In the hip drive of an exoskeleton, this shaft takes the motor's torque into a planetary gear. Heights are along its axis from the gear's datum plane.

- Three planets: 42 teeth, module 0.7, 20°, profile shift −0.3, on an 18.9 mm orbit radius, from −4.5 to 3.5 mm. The fixed ring has 96 teeth; the reduction must be 9.
- A 686 ball bearing (6 × 13 × 5) carries the lower end from −11 to −6 mm. Its inner ring must stay put on the shaft. The bore round it is 13 mm.
- The rotor's hub sits from 5 to 14 mm and drives the shaft. Its bore can be cut to suit.
- A magnet holder with an M3 stud, 5 mm long, seats at 14 mm.
- Peak torque 4.2 Nm, both ways, up to 1,000 rpm, in grease.
- 80 a year.

A ratio of 9 with a 96-tooth ring gives 12 teeth. Unshifted, a 20° gear of 12 teeth is undercut; a shift of (17 − 12)/17 = 0.29 ends that, so I use 0.3, which also matches the planets' −0.3.

The pinion is hobbed on its own shaft. A separate gear would have to fit a bore and a key inside a 7.1 mm root. The teeth run on from −4.5 to 14 mm, past the planets, and serve as the spline for the rotor's hub, so one cut does both jobs.

At peak the teeth carry 4.2 Nm / 4.2 mm = 1,000 N, shared by three planets. That calls for case-hardened 16MnCr5, with a thin case so that teeth 1.2 mm thick keep a tough core.

The 6 mm journal has a groove at −11 mm for an E-clip under the bearing. The clip only stops the inner ring from sliding down: the teeth begin 1.5 mm above the ring, and it could still turn on the shaft. The ring's bore is 5.992 to 6 mm, so a plain 6 mm journal might not grip it at all. I therefore have the journal ground after hardening to 6 k5 (6.001 to 6.006 mm), a light press fit with at least 0.001 mm of grip, which keeps the ring from turning and from sliding up. The program draws it at the middle of that, 6.0035 mm. An M3 thread, 6 mm deep, takes the magnet holder.

CAD program (CadQuery, mm):

```python
"""Hip sun. The teeth run on past the planets, as the spline for the rotor hub."""

from math import acos, cos, degrees, pi, radians, sin, tan
import cadquery as cq

MODULE = 0.7
SUN = 12
SHIFT = 0.3
BACKLASH = 0.06
GEAR_LOW = -4.5
SHAFT_D = 6.0035  # the middle of 6 k5, ground after hardening: a light press fit in the bearing 686
SHAFT_BEARING = -11
HUB_TOP = 14
PITCH = 0.5
DRILL_POINT = 140


def polar(radius, angle):
    return radius * sin(radians(angle)), -radius * cos(radians(angle))


def involute_teeth(count, shift, root, tip, backlash):
    """Each tooth as two flanks of points, anticlockwise; the first tooth points down."""
    pitch_r = MODULE * count / 2
    base = pitch_r * cos(radians(20))
    unwound = lambda r: tan(acos(min(base / r, 1))) - acos(min(base / r, 1))
    half = lambda r: degrees((MODULE * (pi / 2 + 2 * shift * tan(radians(20))) - backlash) / (2 * pitch_r) + unwound(pitch_r) - unwound(r))
    radii = [root, base, (base + tip) / 2, tip]
    return [[[polar(r, 360 * k / count + way * half(r)) for r in radii[::-way]] for way in (-1, 1)] for k in range(count)]


def gear_outline(count, shift):
    teeth = involute_teeth(count, shift, MODULE * (count / 2 - 1.25 + shift), MODULE * (count / 2 + 1 + shift), BACKLASH)
    outline = cq.Workplane("XY", origin=(0, 0, GEAR_LOW)).moveTo(*teeth[0][0][0])
    for k, (rise, fall) in enumerate(teeth):
        if k:
            outline = outline.lineTo(*rise[0])
        outline = (
            outline.lineTo(*rise[1])
            .threePointArc(rise[2], rise[3])
            .lineTo(*fall[0])
            .threePointArc(fall[1], fall[2])
            .lineTo(*fall[3])
        )
    return outline.close()


CLIP_GROOVE = (SHAFT_BEARING - 0.8, SHAFT_BEARING)  # for the E-clip DIN 6799 5
HIP_SHAFT_END = SHAFT_BEARING - 3
THREAD_D, THREAD_DEPTH = 3, 6

end = HIP_SHAFT_END
r = SHAFT_D / 2

shaft = (
    cq.Workplane("XZ")
    .polyline([
        (0, end),
        (r - 0.4, end),
        (r, end + 0.4),
        (r, CLIP_GROOVE[0]),
        (5 / 2, CLIP_GROOVE[0]),
        (5 / 2, CLIP_GROOVE[1]),
        (r, CLIP_GROOVE[1]),
        (r, GEAR_LOW),
        (0, GEAR_LOW),
    ])
    .close()
    .revolve(360, (0, 0), (0, 1))
)

sun = gear_outline(SUN, SHIFT).extrude(HUB_TOP - GEAR_LOW).union(shaft)

drill = THREAD_D - PITCH
drill_depth = THREAD_DEPTH + 1.5 * PITCH + 0.3
thread = (
    cq.Workplane("XZ", origin=(0, 0, HUB_TOP))
    .polyline([
        (0, 0),
        (THREAD_D / 2, 0),
        (THREAD_D / 2, -THREAD_DEPTH),
        (drill / 2, -THREAD_DEPTH),
        (drill / 2, -drill_depth),
        (0, -drill_depth - drill / 2 / tan(radians(DRILL_POINT / 2))),
    ])
    .close()
    .revolve(360, (0, 0), (0, 1))
)

result = sun.cut(thread)
```
